Background: the last joint of a robot's wrist gets its drive through a 3 to 1 spur stage, just behind its reducer. The larger wheel of this stage is wanted.

1. The pinion has 36 teeth of module 1.5 at 20°, 12 mm wide; the centres are 108 mm apart.
2. The wheel sits on the reducer's input: 25 m5, a seat 12 mm long against a shoulder, with a 5 mm key.
3. The recess round it is 171 mm across, with 15 mm of depth free below the reducer. The seat begins 2 mm above its floor, the pinion's teeth 1 mm.
4. Peak torque at the wheel is 55 N m, speed up to 980 rpm, reversing, in grease.
5. Nothing can be tightened later: the wheel is shut in.
6. Hardened teeth can only be finished by an outside gear shop.
7. 1,500 a year.

Three times 36 teeth makes 108, and the tips then measure 165 mm, which leaves 3 mm all round in the recess.

The recess has no depth for a hub, so the wheel is a flat disc, 12 mm thick, as wide as the pinion and its seat. A plain disc also has two flat faces to clamp and grind.

Since no screw can be reached, it is pressed on against the shoulder. The bore is ground to N6, about 0.018 mm under 25, which on an m5 seat gives 0.019 to 0.041 mm of interference. At a friction of 0.12 even the least of this grips roughly 90 N m, against 55. The key only backs it up.

The pinion sits 1 mm lower, so the teeth meet over 11 mm. The tooth force is 55 / 0.081 = 680 N, and 680 / (11 × 1.5 × 0.44) = 94 MPa in bending.

The wheel is hobbed from 16MnCr5 and case-hardened against wear. Bore and face are ground next, and the gear shop hones the flanks true to them.

The model, in FreeCAD:

```python
"""J6 gear: z = 0 is its lower face, 2 mm above the recess's floor, and z points toward the reducer."""

import math
import FreeCAD as App
import Part
from FreeCAD import Vector

Z = Vector(0, 0, 1)


def polar(radius, angle):
    return Vector(radius * math.cos(math.radians(angle)), radius * math.sin(math.radians(angle)), 0)


KEYWAY = (5, 2.3)  # width and hub depth for DIN 6885 keys
SHRINK = 0.018  # the bores of pressed gears are ground to N6: the fit carries the torque, and the key backs it up
module, teeth, width, bore = 1.5, 108, 12, 25 - SHRINK
lead = 0.5

BACKLASH = 0.05  # times the module


def flank(module, teeth, radius, backlash):
    """Half the angle that an involute tooth spans at a radius."""
    involute = lambda angle: math.tan(angle) - angle
    base = module * teeth / 2 * math.cos(math.radians(20))
    return math.degrees((math.pi / 2 - backlash) / teeth + involute(math.radians(20)) - involute(math.acos(min(base / radius, 1))))


def spline(points):
    curve = Part.BSplineCurve()
    curve.interpolate(points)
    return curve.toShape()


def keyed_bore(d, start, end):
    """The keyed bore's cutters, with a lead-in at both ends."""
    r = d / 2
    profile = [(0, start), (r + lead, start), (r, start + lead), (r, end - lead), (r + lead, end), (0, end), (0, start)]
    seat = Part.Face(Part.makePolygon([Vector(x, 0, z) for x, z in profile])).revolve(Vector(0, 0, 0), Z, 360)
    key_width, depth = KEYWAY
    keyway = Part.makeBox(round(d) / 2 + depth, key_width + 0.02, end - start, Vector(0, -key_width / 2 - 0.01, start))
    return seat, keyway


def toothed(module, teeth, start, end):
    """A wheel."""
    radii = [module * (teeth / 2 + step) for step in (-1.25, -0.8, -0.2, 0.4, 1)]
    angles = [flank(module, teeth, r, BACKLASH) for r in radii]
    edges = []
    for k in range(teeth):
        middle = 360 * k / teeth
        rising, falling = [[polar(r, middle + side * a) for r, a in zip(radii, angles)] for side in (-1, 1)]
        edges += [
            spline(rising),
            Part.Arc(rising[-1], polar(radii[-1], middle), falling[-1]).toShape(),
            spline(falling[::-1]),
            Part.LineSegment(falling[0], polar(radii[0], middle + 360 / teeth - angles[0])).toShape(),
        ]
    section = Part.Face(Part.Wire(edges))
    section.translate(Z * start)
    return section.extrude(Z * (end - start))


wheel = toothed(module, teeth, 0, width)
for tool in keyed_bore(bore, 0, width):
    wheel = wheel.cut(tool)

result = wheel
Part.show(result)
```
